This is the inner conductor of a microwave trap round an oven's fan shaft. Sizes are from the outside of the chamber's back wall, along the shaft.

- The shaft is 8 mm thick, turns at 2,800 rpm and must never touch the part.
- A stainless cup surrounds it: 44 bore, open at the wall, closed by an end wall from 30 to 33 with a 12.5 mm hole.
- The part mounts in that hole from behind and must conduct to the cup all round.
- Its front end stays free of the back wall; the gap there tunes the trap to 2,450 MHz.
- The motor's support begins at 35.5.
- It works near 220 °C, and 2,000 a year are needed.

What matters here is that the tube sits true round a running shaft. It is turned from stainless 304, with outside and bore concentric. The outside is 12.45, only 0.05 under the cup's hole. The bore is 9.5, which leaves 0.75 mm all round the shaft and a wall of about 1.5.

A head, 18 across and 1.5 thick, stops against the cup's rear face. It sets the depth without a gauge and gives an edge to weld all round, so the current path is closed. It ends at 34.5, 1 mm ahead of the motor's support.

The sleeve is 28.5 long overall, so its front end stops 6 mm from the back wall. That gap loads the mouth of the trap and sets its tuning; a leakage survey has to confirm it.

The model, in CadQuery:

```python
"""Choke sleeve. Z = 0 is its front end, 6 mm behind the back wall's outside; z runs rearward, to the head."""

import cadquery as cq

SHAFT_CHOKE_L = 30
SHAFT_CHOKE_WALL = 3
SLEEVE_D = 12.45
SLEEVE_BORE = 9.5
SLEEVE_HEAD = 18
SLEEVE_RIM = 1.5
SLEEVE_GAP = 6  # to the back wall; it tunes the choke to 2450 MHz
SLEEVE_L = SHAFT_CHOKE_L + SHAFT_CHOKE_WALL + SLEEVE_RIM - SLEEVE_GAP

result = (
    cq.Workplane("XY")
    .circle(SLEEVE_D / 2)
    .extrude(SLEEVE_L)
    .union(
        cq.Workplane("XY", origin=(0, 0, SLEEVE_L - SLEEVE_RIM))
        .circle(SLEEVE_HEAD / 2)
        .extrude(SLEEVE_RIM)
    )
    .cut(cq.Workplane("XY").circle(SLEEVE_BORE / 2).extrude(SLEEVE_L))
)
```
